This arm joins a robot's shoulder and elbow gearboxes; 600 a year. Datum: the shoulder gearbox's output face and axis, x to the elbow, y toward the gearboxes.

- Shoulder: 260 mm pilot; twelve M16 threads on a 190 circle, in three groups of four, 18° apart, centred at 60°, 180° and 300° from x.
- Elbow at x 850, face at y −12: 190 pilot; twelve M12 on 144, grouped likewise. Cables pass its centre.
- 50 mm buffers meet the arm at x 214, y 12, z −40, and on its flank at x 180, y −87, z 158.5. 40 mm buffers meet it at x 670, y 12, z ±40.
- Radial gauge pins need notches at y −15, 178 mm from the shoulder axis, 73° from x toward z; and at y −19, 146 mm from the elbow axis, at −71°.
- Two conduits run along the outer side; holders take M6 pairs 92 and 78 apart. The arm's earth wire takes an M6 screw on that side too.
- Peak 9,000 Nm at the shoulder and 3,700 Nm at the elbow; 57 kN on the x 214 stop.
- The shoulder lifts the arm, so weight counts.

Weight and stiffness together call for a closed, hollow section, so I sand-cast it in A356 round one core. The walls are 11 mm, but the inner one is 25 mm under the two stop lugs. The arm is 332 mm wide at the shoulder and 304 at the elbow.

At x 470, where it is narrowest and all its walls are 11 mm, it is 286 × 163 mm. As a plain box that has a section modulus of about 710,000 mm³, so even the full 9,000 Nm gives 13 MPa.

Each hub has a 30 mm floor under its screws and a deep cup open to the outside, so the screws go in from there. The cups join the hollow through windows that carry the core. Both hubs and the gauge notches' lands are milled in one set-up, which keeps the axes parallel and the lands true to them. The notches are then drilled radially, with the arm located on both pilots.

The stop lug at x 214 is 71 × 81 mm at its root, with a 36 × 40 hollow. With the buffer 46 mm above the root, 57 kN gives about 36 MPa. An 11 mm wall under the lug would be too weak, though. Taken as a fixed plate 280 mm across with a stiff 86 mm boss in its middle, it would see about 400 MPa from the lug's 2.6 kNm, and A356 yields at about 165 MPa even in T6. So this inner wall is 25 mm thick from the shoulder hub to x 330, over the hollow's full width, with the lug's hollow carried through it. That brings it to about 77 MPa and adds about 2 kg. The casting is heat-treated to T6 before it is milled, as untreated A356 can yield at little more than that.

Under the elbow's lug at x 670 an 11 mm wall would be too weak as well. The elbow's peak torque alone presses on the lug with 3,700 / 0.18 = 20.6 kN, or 0.95 kNm at its root. By the same sum, with a plate 268 mm across and a 79 mm boss, that wall would see about 160 MPa before any impact of the moving forearm. So it too is 25 mm thick, from x 570 to the elbow hub, over the hollow's full width and with the lug's hollow carried through it. That brings it to about 31 MPa, so that it bears five times this force before it yields, and adds about 1.7 kg. Toward the arm's middle both thickenings slope down to the 11 mm wall.
 Raised pads carry the conduit holders.

The part in CadQuery (millimetres):

```python
"""Link arm, cast in A356 and treated to T6. x and z are the brief's; the shoulder gearbox's output face, the brief's y = 0, lies at y = -148 here."""

import math
import cadquery as cq

SHOULDER_X, SHOULDER_Z = 350, 815
LINK_LENGTH = 850
RANGES = ((-185, 185), (-135, 35), (-120, 158), (-350, 350), (-119, 119), (-350, 350))
ZERO = (0, -90, 90, 0, 0, 0)  # the pose in which the axes are mastered
STOCK = 3  # on machined faces of castings
DRAFT = 1.5
LEAD_IN = 0.6
PITCH = {3: 0.5, 4: 0.7, 5: 0.8, 6: 1, 8: 1.25, 10: 1.5, 12: 1.75, 16: 2}
CLEARANCE = {3: 3.4, 4: 4.5, 5: 5.5, 6: 6.6, 8: 9, 10: 11, 12: 13.5, 16: 17.5}
MAIN_REDUCER = dict(output=82, carrier=260, out_circle=190, out_bolt=16)
ELBOW_REDUCER = dict(output=85, carrier=190, out_circle=144, out_bolt=12)
OUT_GROUPS = (60, 180, 300)
OUT_BOLTS = (-27, -9, 9, 27)
HUB_FLOOR = 30
A2_FACE = -66
LINK_PARTING, LINK_INNER, LINK_WALL = -235, -182, 11
LINK_ROWS = [  # x, half width, outer face
    (0, 166, -338), (130, 160, -362), (260, 151, -361), (470, 143, -345), (660, 145, -328), (850, 152, -312)]
SHOULDER_CUP, ELBOW_CUP = 134, 120
LUG_R = 214
ELBOW_LUG_R = 180
LUG_HALF = 40
LUG_WALL = 25  # the inner wall's thickness under both stop lugs
FLANK_X, FLANK_Z = 180, 158.5  # where the link's rear flank meets its buffer
A3_FACE = -75


def on_x(x, way=1, y=0, z=0):
    return cq.Location(cq.Plane((x, y, z), (0, 1, 0), (way, 0, 0)))


def on_y(y, way=1, x=0, z=0):
    return cq.Location(cq.Plane((x, y, z), (1, 0, 0), (0, way, 0)))


def on_z(z, way=1, x=0, y=0):
    return cq.Location(cq.Plane((x, y, z), (1, 0, 0), (0, 0, way)))


def about_y(degrees):
    return cq.Location((0, 0, 0), (0, 1, 0), degrees)


def polar(r, degrees):
    return r * math.cos(math.radians(degrees)), r * math.sin(math.radians(degrees))


def moved(face, u=0, v=0, w=0, turn=0):
    return face * cq.Location((u, v, w), (0, 0, 1), turn)


def flipped(face):
    return face * cq.Location((0, 0, 0), (1, 0, 0), 180)


def pair_of(face, apart):
    return [moved(face, u * apart / 2) for u in (1, -1)]


def carrier_holes(face, reducer):
    return [moved(face, *polar(reducer["out_circle"] / 2, group + a)) for group in OUT_GROUPS for a in OUT_BOLTS]


def outline(points):
    """A polygon; a point's third number rounds that corner."""
    face = cq.Face.makeFromWires(cq.Wire.makePolygon([cq.Vector(p[0], p[1], 0) for p in points], close=True))
    for u, v, r in (p for p in points if len(p) == 3):
        corner = min(face.Vertices(), key=lambda vertex: (vertex.Center() - cq.Vector(u, v, 0)).Length)
        face = face.fillet2D(r, [corner])
    return face


def revolved(profile, degrees=360, start=0):
    """The profile (radius, y) revolved about the Y axis."""
    return cq.Solid.revolve(outline(profile), degrees, cq.Vector(0, 0, 0), cq.Vector(0, 1, 0)).moved(about_y(start))


def spun(profile, face):
    """The profile (radius, height) revolved about the face's normal."""
    return revolved(profile, start=37).moved(face * cq.Location((0, 0, 0), (1, 0, 0), 90))


def lean(height, degrees=DRAFT):
    return height * math.tan(math.radians(degrees))


def boss(face, r, deep, edge=4):
    """A round boss whose top is the face; it widens by the draft toward its root."""
    return spun([(0, -deep), (r + lean(deep), -deep), (r, 0, edge), (0, 0)], face)


def rounded_box(wide, high, r, u=0):
    return [(u + a * wide / 2, b * high / 2, r) for a, b in ((1, 1), (-1, 1), (-1, -1), (1, -1))]


def prism(face, points, high, draft=0, edge=0):
    """A list of corners, raised from the face (sunk, if high is negative), its top edge rounded."""
    part = cq.Workplane(obj=cq.Solid.extrudeLinear(outline(points), cq.Vector(0, 0, high), taper=draft))
    if edge:
        part = part.faces(">Z").edges().fillet(edge)
    return part.val().moved(face)


def together(solids):
    return cq.Workplane("XY").newObject(solids)


def section(x, half, outer, inner):
    """The outline across X. Each half, above and below the parting, has a height and a fullness."""
    edges, count = [], 22
    for side, high, power in ((1, outer, 4), (-1, inner, 8)):
        slope = min(lean(1, 2), 0.5 * half / high)
        fine = []
        for k in range(401):
            c, s = math.cos(k * math.pi / 400), math.sin(k * math.pi / 400) * (0 < k < 400)
            size = (abs(c) ** power + s ** power) ** (-1 / power)
            rise = high * s * size
            fine.append(cq.Vector(x, (half - slope * rise) * c * size, side * rise))
        steps = [b - a for a, b in zip(fine, fine[1:])]
        whole = sum(v.Length for v in steps)
        run = [0]
        for u, v in zip([steps[0], *steps], steps):
            run.append(run[-1] + v.Length / whole + math.degrees(u.getAngle(v)) / 300)
        points, i = [fine[0]], 0
        for k in range(1, count):
            s = run[-1] * k / count
            while run[i + 1] <= s:
                i += 1
            points.append(fine[i] + steps[i] * ((s - run[i]) / (run[i + 1] - run[i])))
        points.append(fine[-1])
        ways = [cq.Vector(0, -slope, side).normalized() * (points[1] - points[0]).Length,
                cq.Vector(0, -slope, -side).normalized() * (points[-1] - points[-2]).Length]
        edges.append(cq.Edge.makeSpline(points, tangents=ways, parameters=list(range(count + 1)), scale=False))
    return cq.Wire.assembleEdges(edges)


def even(rows, count):
    """Rows at even steps, on curves that pass through the given ones and never overshoot them."""
    steps = [math.hypot(b[0] - a[0], b[1] - a[1]) for a, b in zip(rows, rows[1:])]
    rates = [[(v - u) / h for u, v in zip(a, b)] for a, b, h in zip(rows, rows[1:], steps)]
    slopes = [rates[0], *([2 * p * q / (p + q) if p * q > 0 else 0 for p, q in zip(a, b)] for a, b in zip(rates, rates[1:])), rates[-1]]
    out = []
    for i in range(count):
        s, k = i * sum(steps) / (count - 1), 0
        while k < len(steps) - 1 and s > steps[k]:
            s, k = s - steps[k], k + 1
        t, h = s / steps[k], steps[k]
        out.append([(1 + 2 * t) * (1 - t) ** 2 * a + t * (1 - t) ** 2 * h * p + t * t * (3 - 2 * t) * b + t * t * (t - 1) * h * q
                    for a, b, p, q in zip(rows[k], rows[k + 1], slopes[k], slopes[k + 1])])
    return out


def sculpted(rows, parting, count):
    return cq.Solid.makeLoft([section(*row).moved(parting) for row in even(rows, count)])


def listed(faces):
    return faces if isinstance(faces, list) else [faces]


def faced(faces, d, stock=STOCK + 0.5):
    """A round face that is cut down to the given one."""
    return [spun([(0, 0), (d / 2, 0), (d / 2, -stock), (0, -stock)], moved(f, w=stock)) for f in listed(faces)]


def flat(faces, wide, high, stock=STOCK + 0.5, r=11):
    return [prism(moved(f, w=stock), rounded_box(wide, high, r), -stock) for f in listed(faces)]


def seat(faces, d, depth):
    """An H7 bore with a lead-in."""
    r = d / 2
    return [spun([(0, 0), (r + LEAD_IN, 0), (r, -LEAD_IN), (r, -depth), (0, -depth)], f) for f in listed(faces)]


def drill_point(d):
    return lean(d / 2, 20)


def drilled(faces, d, depth, countersink=0):
    r = d / 2
    mouth = [(0, 0), (r, 0)]
    if countersink:
        mouth = [(0, 1), (countersink / 2 + 1, 1), (r, r - countersink / 2)]
    return [spun([*mouth, (r, -depth), (0, -depth - drill_point(d))], f) for f in listed(faces)]


def tapped(faces, d, depth):
    drill, deep = round(d - PITCH[d], 2), depth + 2 * PITCH[d]
    profile = [(0, 0), (d / 2, 0), (d / 2, -depth), (drill / 2, -depth), (drill / 2, -deep), (0, -deep - drill_point(drill))]
    return [spun(profile, f) for f in listed(faces)]


CLAMP_SCREWS = {"Motor conduit holder": 92, "Data conduit holder": 78}  # the conduit runs along its face's y


def clamp_holes(faces, kind):
    return [hole for face in faces for hole in pair_of(face, CLAMP_SCREWS[kind])]


def on_shoulder(y, way=1):
    return on_y(y, way, SHOULDER_X, SHOULDER_Z)


SIDE_VIEW = on_y(0, -1)  # x and z as drawn; heights toward the robot's right
GAUGE_REACH = 22
NOTCH_D = 5
# cast ears that carry a gauge over the link arm's hub
A2_EAR = dict(side=on_shoulder(0, -1), r=200, degrees=163, high=163)
A3_EAR = dict(side=SIDE_VIEW, r=168, degrees=sum(RANGES[2]) / 2, high=167)


def on_ear(ear):
    return moved(ear["side"], turn=ear["degrees"]) * cq.Location((ear["r"], 0, ear["high"])) * on_x(0)


def notch_rib(ear, x, zero):
    """On the link arm's hub, under the ear's gauge."""
    root = -LINK_PARTING - ear["high"]
    face = flipped(moved(on_y(LINK_PARTING, -1, x), turn=ear["degrees"] + zero))
    return prism(face, rounded_box(44, 24, 6, ear["r"] - GAUGE_REACH + STOCK + lean(root) - 22), root + 8, DRAFT, 2)


def rib_land(ear, x, zero):
    """The rib's crest, milled in the set-up that bores the hub's pilot."""
    floor = moved(moved(on_y(-ear["high"] - 13, -1, x), turn=ear["degrees"] + zero), ear["r"] - GAUGE_REACH + 12)
    return flat(flipped(floor), 24, 50, 24)


def under_gauge(gauge, frame):
    return frame * moved(gauge, w=-GAUGE_REACH)


def notched(face):
    return drilled(face, 2, 3, NOTCH_D)


A2_GAUGE = on_ear(A2_EAR)
A3_GAUGE = on_ear(A3_EAR)
NOTCH_RIBS = [(A2_EAR, 0, ZERO[1]), (A3_EAR, LINK_LENGTH, -ZERO[2])]
SHOULDER_HUB = on_y(A2_FACE - MAIN_REDUCER["output"])
ELBOW_HUB = on_y(A3_FACE - ELBOW_REDUCER["output"], 1, LINK_LENGTH)
LINK_MOTOR_CLAMPS = [moved(on_y(y, -1, x, z), turn=90) for x, y, z in ((227, -393, -60), (590, -345, -54))]
LINK_DATA_CLAMPS = [moved(on_y(y, -1, x, z), turn=90) for x, y, z in ((330, -372, 56), (640, -340, 52))]
LINK_NOTCHES = [under_gauge(A2_GAUGE, about_y(-ZERO[1]) * cq.Location((-SHOULDER_X, 0, -SHOULDER_Z))),
                under_gauge(A3_GAUGE, cq.Location((LINK_LENGTH, 0, 0)) * about_y(ZERO[2]))]
LINK_EARTH = on_y(-334, -1, 700, -84)


def hub_cuts(name, hub, reducer, rim):
    cup = moved(flipped(hub), w=HUB_FLOOR)
    return {
        f"{name} face": faced(moved(hub, w=3), rim),
        f"{name} pilot": seat(moved(hub, w=3), reducer["carrier"], 3),
        f"{name} bolt seat": faced(cup, reducer["out_circle"] + 34),
        f"{name} bolts": drilled(carrier_holes(hub, reducer), CLEARANCE[reducer["out_bolt"]], HUB_FLOOR + STOCK + 1),
    }


LINK_CUTS = {
    **hub_cuts("shoulder", SHOULDER_HUB, MAIN_REDUCER, 332),
    **hub_cuts("elbow", ELBOW_HUB, ELBOW_REDUCER, 244),
    "holder pads": flat(LINK_MOTOR_CLAMPS + LINK_DATA_CLAMPS, 124, 52),
    "holder threads": tapped(clamp_holes(LINK_MOTOR_CLAMPS, "Motor conduit holder") + clamp_holes(LINK_DATA_CLAMPS, "Data conduit holder"), 6, 14),
    "earth boss": faced(LINK_EARTH, 30),
    "earth thread": tapped(LINK_EARTH, 6, 13),
    "shoulder rib": rib_land(*NOTCH_RIBS[0]),
    "elbow rib": rib_land(*NOTCH_RIBS[1]),
    "notches": notched(LINK_NOTCHES),
    "spare thread": tapped(about_y(98) * on_x(176, 1, -211), 8, 14),  # in the raised arc
}


def link_body(wall=0):
    rows = [(x, r - wall, LINK_PARTING - outer - wall, LINK_INNER - LINK_PARTING - wall) for x, r, outer in LINK_ROWS]
    if not wall:  # both ends close round their axes
        for (x, r, outer, inner), way in ((rows[0], -1), (rows[-1], 1)):
            for c, s in (polar(1, a) for a in (75, 60, 45, 30, 17, 6)):
                rows.append((x + way * r * c, r * s, (outer - 16 * c) * (1 - c ** 4) ** (1 / 4), inner * (1 - c ** 8) ** (1 / 8)))
    return sculpted(sorted(rows), on_y(LINK_PARTING, -1), 10 if wall else 44)


def link_cups(grown=0):
    return together([spun([(0, -grown), (r + grown, -grown, 12), (r + grown + 6, 215), (0, 215)], moved(flipped(hub), w=HUB_FLOOR + STOCK))
                     for hub, r in ((SHOULDER_HUB, SHOULDER_CUP), (ELBOW_HUB, ELBOW_CUP))])


def stop_lug():
    """The shoulder's stop lug, with the cast fillet round its foot."""
    half, foot = LUG_HALF + 0.75, LINK_INNER - 0.6
    lug = prism(on_y(LINK_INNER - 8), [(LUG_R - 27, -half, 9), (LUG_R + 44, -half, 14), (LUG_R + 44, half, 14), (LUG_R - 27, half, 9)], 82, 1.2, 6)
    crown = [(LUG_R - 50, LINK_INNER - 20), (LUG_R + 49, LINK_INNER - 20), (LUG_R + 49, LINK_INNER + 75, 50), (LUG_R - 50, LINK_INNER + 75)]  # rounds its outer end off
    return (
        cq.Workplane(obj=lug)
        .intersect(prism(on_z(-2 * half), crown, 4 * half))
        .union(prism(on_y(foot), rounded_box(2000, 2000, 1), -200))
        .edges(cq.selectors.BoxSelector((LUG_R - 60, foot - 0.1, -60), (LUG_R + 60, foot + 0.1, 60)))
        .fillet(12)
        .intersect(prism(on_y(foot + 0.2), rounded_box(1000, 1000, 1), 200))  # ends inside the arm's wall
    )


collar = [(156, LINK_INNER + 26), (163, LINK_INNER + 0.5, 12), (175, LINK_INNER - 4), (156, LINK_INNER - 14)]
cam = [(146, -292), (176, LINK_PARTING), (174, -150, 4), (146, -150)]
skin = (
    cq.Workplane(obj=link_body())
    .union(together([boss(moved(hub, w=3 + STOCK), r, deep) for hub, r, deep in ((SHOULDER_HUB, 160, 95), (ELBOW_HUB, 117, 62))]))
    .union(revolved(collar, 96, -48))  # the hub blends into the arm's inner face
    .union(stop_lug())
    .union(prism(on_y(LINK_INNER - 8), rounded_box(60, 2 * LUG_HALF + 1.5, 12, LINK_LENGTH - ELBOW_LUG_R), 80, 1.2, 6))
    .union(together([prism(moved(face, w=-high), rounded_box(112, 42, 14), high + STOCK, DRAFT)
                     for face, high in zip(LINK_MOTOR_CLAMPS + LINK_DATA_CLAMPS, (56, 34, 40, 34))]))
    .union(revolved(cam, 62, 92))  # the raised arc on the hub's rim
    .union(together([*(notch_rib(*rib) for rib in NOTCH_RIBS), boss(moved(LINK_EARTH, w=STOCK), 10, 22, 2)]))
    .cut(together([spun([(0, -HUB_FLOOR - STOCK), (r, -HUB_FLOOR - STOCK), (r + 1.5, 10), (0, 10)], hub)
                   for hub, r in ((SHOULDER_HUB, 58), (ELBOW_HUB, 40))]))
)

floor = LINK_INNER - LUG_WALL
core = (
    cq.Workplane(obj=link_body(LINK_WALL))
    .intersect(prism(on_x(75, 1, LINK_PARTING), rounded_box(400, 400, 10), LINK_LENGTH - 145))
    .cut(link_cups(LINK_WALL))
    .cut(spun([(0, -21), (45, -21), (75, 0), (0, 0)], on_z(FLANK_Z, 1, FLANK_X, LINK_PARTING)))  # a pad behind the buffer's place
    .cut(together([prism(on_z(-200), [(hub, floor), (end, floor), (end + slope, LINK_INNER), (hub, LINK_INNER)], 400)
                   for hub, end, slope in ((50, 330, 50), (800, 570, -50))]))  # thickens the inner wall under the lugs
    .union(prism(on_x(60, 1, LINK_PARTING - 18), rounded_box(64, 110, 30), LINK_LENGTH - 120))  # windows that carry the core
    .union(together([prism(on_y(floor - 5, 1, x), rounded_box(wide, 40, 12), high, DRAFT, 8)
                     for x, wide, high in ((LUG_R + 4, 36, 84), (LINK_LENGTH - ELBOW_LUG_R, 32, 90))]))  # in the lugs, and through the wall under them
    .union(link_cups())
)

link = skin.cut(core).cut(together([tool for tools in LINK_CUTS.values() for tool in tools]))

result = link
```
